Green light bars make a driverless vehicle easy to notice, and this part is the window that spreads the light of an LED board. It fills a 157 × 23 mm opening with 6.5 mm corners in a 4 mm ABS wall, bowed outward to a 577 mm radius and leaning 1°, and it is fitted from inside. The board, 140 × 18 mm, is held by two 2.9 mm tapping screws 124 mm apart, with its front 17 mm behind the opening's outer surface at mid-length. It must stand knocks from carts and wiping with cleaner. The fleet takes 600 a year.

Curved face, fixing rim and screw bosses come out of one mould, and 600 a year of so small a part can carry the tool. Polycarbonate stands the knocks; tinted and diffusing, it hides the single LEDs. Of cleaners it stands only mild, neutral ones: alkaline cleaners and solvents craze it, so the vehicle's manual must rule them out.

The wall is 2.5 mm throughout, so it cools evenly. At sharp inner corners polycarbonate can crack when knocked, so the corners between face, sides, rim and bosses have a radius of 0.5 mm, a fifth of the wall. In front of the rim this radius lies in the gap round the opening, so the lens still seats on its glue. The front follows the bow and stands 1 mm proud. Its sides have 1° of draft and leave about 0.6 mm round the opening.

Behind the wall a rim overlaps the opening by about 4 mm for the glue. The lean of 1° shifts the wall by up to 0.28 mm at the rim's edges, so I allow a 0.4 mm glue line.

Two hollow bosses reach back to the board. They are 6 mm across at the root, with tapered holes 11.5 mm deep for the tapping screws, so the board needs no frame of its own.

The model, in FreeCAD:

```python
"""Lens."""

import math
import FreeCAD as App
import Part
from FreeCAD import Vector

BOW_R = 580
SHELL_Z = 121
WALL = 4
DRAFT = 1  # the walls lean in
LAMP_Z = 301
LAMP_L = 156
LAMP_H = 22
LAMP_R = 6
LENS_WALL, LENS_RIM, LENS_PROUD, LENS_GLUE = 2.5, 5, 1, 0.4
LENS_R = 0.5  # polycarbonate cracks from sharp inner corners
LAMP_BOSS_X = 62
LAMP_BOARD_Z = -17
LEAN = math.tan(math.radians(DRAFT))


def bow_r(z):
    return BOW_R - max(z - SHELL_Z, 0) * LEAN


def lamp_outline(grow, z):
    x, y = LAMP_L / 2 - LAMP_R, LAMP_H / 2 - LAMP_R
    centres = [(x, y), (-x, y), (-x, -y), (x, -y)]
    arcs = [
        Part.makeCircle(LAMP_R + grow, Vector(cx, cy, z), Vector(0, 0, 1), 90 * i, 90 * (i + 1))
        for i, (cx, cy) in enumerate(centres)
    ]
    edges = []
    for arc, following in zip(arcs, arcs[1:] + arcs[:1]):
        edges += [arc, Part.makeLine(arc.Vertexes[-1].Point, following.Vertexes[0].Point)]
    return Part.Wire(edges)


def lamp_block(grow, z, height):
    """The lamp's outline, drawn up from z with its sides leaning in."""
    return Part.makeLoft([lamp_outline(grow, z), lamp_outline(grow - height * LEAN, z + height)], True, True)


def behind_lamp(depth):
    """All that lies more than this far behind the shell's surface at a light bar, in the lens's coordinates."""
    return Part.makeCylinder(bow_r(LAMP_Z) - depth, 200, Vector(0, -100, -bow_r(LAMP_Z)), Vector(0, 1, 0))


rim = WALL + LENS_GLUE
cap = lamp_block(0.1, -14, 18).common(behind_lamp(-LENS_PROUD))
room = lamp_block(0.2 - LENS_WALL, -20, 22).common(behind_lamp(LENS_WALL - LENS_PROUD))

lens = lamp_block(LENS_RIM, -20, 20).common(behind_lamp(rim))
lens = lens.fuse(cap).removeSplitter()
lens = lens.cut(behind_lamp(rim + LENS_WALL))
lens = lens.cut(room)
for s in (1, -1):  # bosses for the board
    foot = Vector(s * LAMP_BOSS_X, 0, LAMP_BOARD_Z)
    lens = lens.fuse(Part.makeCone(2.8, 3, 13, foot))
    lens = lens.cut(Part.makeCone(1.2, 1.08, 11.5, foot))
lens = lens.removeSplitter()

bowed = [f for f in lens.Faces if isinstance(f.Surface, Part.Cylinder)]
_, shoulder, inside, _ = sorted(bowed, key=lambda f: f.Surface.Radius)  # the four bowed faces, from the back
shoulder_inner = min(shoulder.Wires, key=lambda w: w.Length)
lens = lens.makeFillet(LENS_R, inside.Edges + shoulder_inner.Edges)  # face to sides and bosses, sides to rim

result = lens
Part.show(result)
```
